Inside a robot's shoulder gear, eight M6 screws on a Ø30 circle clamp the boss of a thin steel cup, Ø40 with a Ø20 bore, to the output, and their load has to be spread over that boss. The joint passes up to 204 N m; from the boss's face, a spinning Ø25 hub starts at 11.5 mm and a Ø7 screw head on its axis reaches back to 4.5 mm, while the M6 heads are 10 mm across and 6 mm tall. It lies in the gear's grease, and 300 are needed yearly.

At a friction of 0.15, 204 N m on a 15 mm radius needs 204 / 0.015 / 0.15 / 8 = 11.3 kN from each screw. Under a 10 mm head with a 6.6 mm hole that is about 255 MPa, so the washer is C45 steel and one ring serves all eight screws.

It is 4 mm thick. With the heads on top that makes 10 mm, which leaves 1.5 mm to the spinning hub.

The ring is Ø41 outside and Ø19 inside. The heads cover radii from 10 to 20 mm, so they land on it fully, and each hole keeps 2.2 mm of metal on both sides. The Ø19 opening also keeps it away from the screw head in the middle.

The outline is cut by laser and the eight holes are drilled. Tumbling takes off the burrs, which must not get into the gear's grease.

The model, in FreeCAD:

```python
"""J2 cup washer."""

import math

import FreeCAD as App
import Part
from FreeCAD import Vector

CUP_25 = dict(boss=40, bore=20, out_pcd=30, out_n=8, out_m=6, washer=4)
CLEARANCE = {3: 3.4, 4: 4.5, 5: 5.5, 6: 6.6}


def polar(radius, angle):
    return Vector(radius * math.cos(math.radians(angle)), radius * math.sin(math.radians(angle)), 0)


def ring(pcd, count, start=0):
    return [polar(pcd / 2, start + 360 * k / count) for k in range(count)]


def output_screws(gear):
    """Half a step to each side of +x, where a cup gear's output has its dowel."""
    return ring(gear["out_pcd"], gear["out_n"], 180 / gear["out_n"])


def cup_washer(gear):
    """Spreads the screws' load over the cup's boss."""
    thickness = gear["washer"]
    washer = Part.makeCylinder(gear["boss"] / 2 + 0.5, thickness)
    bore = Part.makeCylinder((gear["bore"] - 1) / 2, thickness)
    screws = [Part.makeCylinder(CLEARANCE[gear["out_m"]] / 2, thickness, at) for at in output_screws(gear)]
    return washer.cut([bore, *screws])


result = cup_washer(CUP_25)
Part.show(result)
```
